The removable front of a bench shaker's housing. It carries the controls, encloses mains voltage and must be drip-proof. Millimetres; x from the middle, y rearward from the table's centre, z from the bench.

- Flush with the housing: front arc radius 720, foremost y=-198.5 at z=16, leaning back 1°; roof z=69.
- Seam at z=16, leaning in 1°: (±99.5,-210), (±99.5,-189.5), (±79.5,-164.5). Just outside it the housing has a tongue, reaching 1.2 inside its 3 mm wall; it is 1.4 thick at z=16 and 2.8 under the roof, as its outer side leans out 0.6°. Leaks may leave at (±98,-188.5), through 17 mm holes in the 4 mm base plate.
- Base plate, top z=20: M4 screws from below at (±63.5,-172).
- Two encoders, M7 bushes, at x=±77.5, z=36; knobs 33 across, 3 clear.
- Display facing up at 45° through (0,-183.5,57): flush window 106 x 26.5 x 0.5 on a 0.25 mask; two lit fields 48 x 18 at x=±26; board 8.5 deep, 2.2 tapping screws at x=±54.
- Wiped with alcohol; 2,000 a year.

Mains voltage inside and a form full of slopes and bosses call for a flame-retardant moulding: PC-ABS V0, with 3 mm main walls and 1° of draft, opening upwards.

The display sits in a recess with flared cheeks, so the mould can leave it. The window's pocket is 0.75 deep for window and mask together, and its edges flare for the same reason. The encoder holes point forwards and take a slide. The display's screw pilots lie square to the 45° face, so they are drilled afterwards, 1.7 mm.

Water will get through the 0.5 mm seam. A gutter behind it takes the housing's tongue, runs across under the roof and goes down behind both upright seams to the drain points. Its roof part is 2.5 deep, which leaves 1.3 under the tongue for a foam strip.

Two cored bosses reach down to the base plate and take M4 heat-set inserts. A low collar stands behind each knob's rim.

CAD program (build123d, mm):

```python
"""Front panel."""

import math
from functools import cache
from build123d import *

WIDTH, FRONT, BACK, BOW_R = 358, -198.5, 180, 720
BOTTOM, TOP, WALL, DRAFT, EDGE_R = 16, 69, 3, 1, 2
SEAM, SEAM_GAP = [(99.5, -210), (99.5, -189.5), (79.5, -164.5)], 0.5
GUTTER = 1.7
GUTTER_WALL = 2
GUTTER_DEPTH = 2.5
RIB_DRAFT = 0.6
BOSS_D = 10.4
INSERT_HOLE = 5.7
SLOPE, SLOPE_Y, SLOPE_Z, RECESS_W, CHEEK = 45, -183.5, 57, 115, 48
WINDOW, WINDOW_T, MASK_T, FIELD, FIELD_X = (106, 26.5), 0.5, 0.25, (48, 18), 26
POCKET = WINDOW_T + MASK_T
KNOB_X = 77.5
KNOB_Z = 36
COLLAR_D, COLLAR_FOOT, COLLAR_H, ARROW_Z, LABEL, LABEL_Z = 35, 38, 1.5, 58.5, (106, 11), 25
PANEL_BOSSES = [(-63.5, -172), (63.5, -172)]
DISPLAY_DEPTH = 8.5
DISPLAY_SCREWS, PILOT_DEPTH = [(-54, 0), (54, 0)], 5.8
BASE_T = 4
DECK = BOTTOM + BASE_T
UP, DOWN = (Align.CENTER, Align.CENTER, Align.MIN), (Align.CENTER, Align.CENTER, Align.MAX)
FLIP = Rot(180, 0, 0)
SLOPE_AT = Pos(0, SLOPE_Y, SLOPE_Z) * Rot(SLOPE, 0, 0)


def spread(place, points):
    """A pattern of points, laid on a place."""
    return [place * Pos(*p) for p in points]


DISPLAY_PILOTS = spread(SLOPE_AT * Pos(0, 0, -DISPLAY_DEPTH) * FLIP, DISPLAY_SCREWS)


def on_bow(x, z):
    """A place on the bowed front, its Z pointing out."""
    swing = math.degrees(math.asin(x / BOW_R))
    return Pos(0, FRONT + BOW_R) * Rot(0, 0, swing) * Pos(0, -BOW_R, BOTTOM) * Rot(90 - DRAFT, 0, 0) * Pos(0, z - BOTTOM)


def through_bow(x, z, wall=WALL):
    """The middle of the wall at that place, its Z along the mould's front slide."""
    return Pos((on_bow(x, z) * Pos(0, 0, -wall / 2)).position) * Rot(90, 0, 0)


def plan(inset):
    """The housing's outline at its lower edge."""
    with BuildSketch() as outline:
        with Locations((0, FRONT + BOW_R)):
            Circle(BOW_R - inset)
        with Locations((0, BACK - inset)):
            Rectangle(WIDTH - 2 * inset, BOW_R, align=(Align.CENTER, Align.MAX), mode=Mode.INTERSECT)
    return outline.sketch


@cache
def shell_block(inset=0):
    """The outer form of housing and panel; inset by a wall, the room inside."""
    with BuildPart() as block:
        with BuildSketch(Plane.XY.offset(BOTTOM)):
            add(plan(inset))
        extrude(amount=TOP - BOTTOM - inset, taper=DRAFT)
        edges = block.edges().filter_by(lambda e: e.center().Z > DECK)
        if inset:
            chamfer(edges, 0.8)
        else:
            fillet(edges, EDGE_R)
    return block.part


def panel_bay(inset=0, draft=DRAFT):
    """The part of the front that the panel takes."""
    with BuildPart() as bay:
        with BuildSketch(Plane.XY.offset(BOTTOM)):
            Polygon(*SEAM, *[(-x, y) for x, y in reversed(SEAM)], align=None)
            if inset:
                offset(amount=-inset, kind=Kind.INTERSECTION)
        extrude(amount=TOP - BOTTOM + 1, taper=draft)
    return bay.part


def gutter_bay():
    """The panel's bay, out to the far side of its gutter."""
    return panel_bay(-GUTTER - GUTTER_WALL - 0.7, RIB_DRAFT)


def gutter():
    """Runs under the seam in the roof and down behind both upright seams, to end level with the base plate's underside."""
    with BuildPart() as channel_wall:
        add(gutter_bay() & shell_block(WALL))
        add([panel_bay(SEAM_GAP + GUTTER_WALL), shell_block(WALL + GUTTER_DEPTH + GUTTER_WALL)], mode=Mode.SUBTRACT)
    return channel_wall.part


def gutter_room():
    """The groove in the gutter, and the play between its outer wall and the housing."""
    with BuildPart() as room:
        add(panel_bay(-GUTTER, -RIB_DRAFT) - shell_block(WALL + GUTTER_DEPTH))
        add(panel_bay(-2 * WALL) - shell_block(WALL + 0.2))
        add(panel_bay(SEAM_GAP), mode=Mode.SUBTRACT)
    return room.part


def screw_boss():
    """A cored boss from the roof down to the base plate, with the seat of an M4 insert."""
    rise = TOP - WALL - DECK
    lean = rise * math.tan(math.radians(RIB_DRAFT))
    with BuildPart() as boss:
        with BuildSketch(Plane.XZ):
            with Locations((0, DECK)):
                Polygon((INSERT_HOLE / 2, 0), (BOSS_D / 2, 0), (BOSS_D / 2 + lean, rise + 0.5), (INSERT_HOLE / 2 - lean, rise + 0.5), align=None)
        revolve(axis=Axis.Z)
    return boss.part


def recess(depth=0):
    """The sloping display recess with its flared cheeks; a wall deeper, its back."""
    half = RECESS_W / 2 + depth * math.tan(math.radians(90 - CHEEK) / 2)
    flare = 30 * math.tan(math.radians(CHEEK))
    with BuildPart() as scoop:
        with BuildSketch(Plane.XZ) as section:
            Polygon((-half, -depth), (half, -depth), (half + flare, 30 - depth), (-half - flare, 30 - depth), align=None)
            fillet(section.vertices().group_by(Axis.Y)[0], 4 + depth)
        extrude(amount=40, both=True)
    return SLOPE_AT * scoop.part


def moulded_panel():
    with BuildPart() as panel:
        add(shell_block())
        add(recess(), mode=Mode.SUBTRACT)
        fillet(panel.edges(Select.NEW), 1)
        add(shell_block(WALL) - recess(WALL), mode=Mode.SUBTRACT)
        add(panel_bay(SEAM_GAP), mode=Mode.INTERSECT)
        add(gutter())
        with Locations(*PANEL_BOSSES):
            add(screw_boss())
        add(gutter_room(), mode=Mode.SUBTRACT)
        with BuildSketch(Plane(SLOPE_AT).offset(-POCKET)):  # the window lies flush in a pocket
            Rectangle(WINDOW[0] + 0.4, WINDOW[1] + 0.4)
        extrude(amount=POCKET, taper=-SLOPE - 2, mode=Mode.SUBTRACT)
        with BuildSketch(Plane(SLOPE_AT)):  # the two display fields
            with Locations((-FIELD_X, 0), (FIELD_X, 0)):
                RectangleRounded(*FIELD, 1.5)
        extrude(amount=-WALL, taper=-DRAFT, mode=Mode.SUBTRACT)
        with BuildPart():  # two ribs carry the display board
            with BuildSketch(Plane.XY.offset(SLOPE_Z - 15)):
                with Locations(*[(p.position.X, p.position.Y - 1.5) for p in DISPLAY_PILOTS]):
                    RectangleRounded(4.2, 10, 1.5)
            extrude(amount=24, taper=-0.6)
            split(bisect_by=Plane(SLOPE_AT).offset(-DISPLAY_DEPTH))
            split(bisect_by=Plane(SLOPE_AT).offset(-WALL + 1), keep=Keep.BOTTOM)
        for x in (-KNOB_X, KNOB_X):
            with Locations(on_bow(x, KNOB_Z) * Pos(0, 0, -0.5)):  # collar and encoder hole
                Cone(COLLAR_FOOT / 2, COLLAR_D / 2, COLLAR_H + 0.5, align=UP)
            with Locations(on_bow(x, KNOB_Z)):
                Cone(COLLAR_D / 2 - 2.4, COLLAR_D / 2 - 2, COLLAR_H, align=UP, mode=Mode.SUBTRACT)
            with Locations(through_bow(x, KNOB_Z)):
                Cylinder(3.7, 3 * WALL, mode=Mode.SUBTRACT)
            with BuildSketch(Plane(on_bow(x, ARROW_Z) * Pos(0, 0, 0.1))):  # sunken arrows
                with PolarLocations(0.01, 2):
                    Polygon((1.2, -2), (8, 0), (1.2, 2), align=None)
            extrude(amount=-0.7, taper=15, mode=Mode.SUBTRACT)
        with BuildPart(mode=Mode.SUBTRACT):  # shallow field for the name label
            with Locations(on_bow(0, LABEL_Z)):
                Box(*LABEL, 10)
            add(shell_block(0.3), mode=Mode.SUBTRACT)
    return panel.part


with BuildPart() as panel:
    add(moulded_panel())
    with Locations(*DISPLAY_PILOTS):
        Cylinder(0.85, PILOT_DEPTH, align=DOWN, mode=Mode.SUBTRACT)

result = panel.part
```
